Please design the mount that holds a hydraulic travel drive on a robot's track frame: two a robot, 80 a year, in mud. Measure from the sprocket's axis, in the mounting face.

- The drive has a 160 mm pilot and a 16 mm flange, 265 across, with eight M12 × 30 screws on 235. Its motor, 144 across, reaches 48 mm inboard.
- The track frame's side plate lies directly outboard of the mounting face. It ends 235 mm ahead of the axis and runs from 173 below to 142 above. Weld to it.
- A cross tube starts 385 mm ahead.
- A track roller's flange, 48 across, sits on the side plate's inboard face, 330 mm ahead of the axis and 135 below. With its screw it stands 13.5 mm inboard.
- Two ribs, 15 thick and 96 high, 128 mm ahead of and behind the axis, tie the mount to the hull, whose side is 58 mm inboard of the face.
- The track's inside runs 205 mm from the axis.

Loads: 1,550 N·m of drive torque, and 10.3 kN of weight on the sprocket, 97 mm outboard.

A flat plate is enough, since the ribs take the overhang: 10.3 kN × 97 mm = 1.0 kN·m. I cut it by laser from 15 mm S355 and tap the screw holes. An M12 × 30 screw through the 16 mm flange then has 14 mm of thread in the plate, and no nut is needed on the motor's side, where the hull is close. The torque asks only 1,550 / (8 × 0.1175) = 1.65 kN of each screw.

The pilot hole is 160.5 mm. Round it the plate follows a disc of 285 mm, 25 mm beyond the screw circle, well inside the track.

Forward it runs on to 365 mm from the axis. That overlaps the frame's side plate by 130 mm, enough for long welds along its edges, and stops 20 mm short of the cross tube. Its lower edge rises toward the front and passes the roller's flange by 10 mm. The plate is flat with square-through holes, so one cut shape serves left and right.

The model, in CadQuery:

```python
"""Drive plate. The origin lies on the sprocket's axis at mid-thickness, 7.5 mm inboard of the mounting face; x runs rearward, z up."""

import cadquery as cq

THICK = 15
SPROCKET_X = 660
CHEEK_REAR = 425
DRIVE_PILOT = 160
DRIVE_BOLTS = 235


def side(y):
    """Upright along the robot, looking to -y."""
    return cq.Workplane("XZ", origin=(0, y, 0))


def prism(plane, points, depth):
    """An outline of (x, y, corner radius), extruded along the plane's normal."""
    body = plane.polyline([p[:2] for p in points]).close().extrude(depth)
    for x, z, r in points:
        body = body.edges("|Y").edges(cq.selectors.NearestToPointSelector((x, 0, z))).fillet(r)
    return body


front = CHEEK_REAR - 130 - SPROCKET_X
plate = prism(side(THICK / 2), [(front, -95, 10), (-60, -145, 60), (145, -145, 140), (145, 120, 115), (front, 120, 10)], THICK)
boss = side(THICK / 2).circle((DRIVE_BOLTS + 50) / 2).extrude(THICK)
pilot = side(THICK / 2).circle((DRIVE_PILOT + 0.5) / 2).extrude(THICK)
bolts = side(THICK / 2).polarArray(DRIVE_BOLTS / 2, 22.5, 360, 8).circle(12 / 2).extrude(THICK)

result = plate.union(boss).cut(pilot).cut(bolts)
```
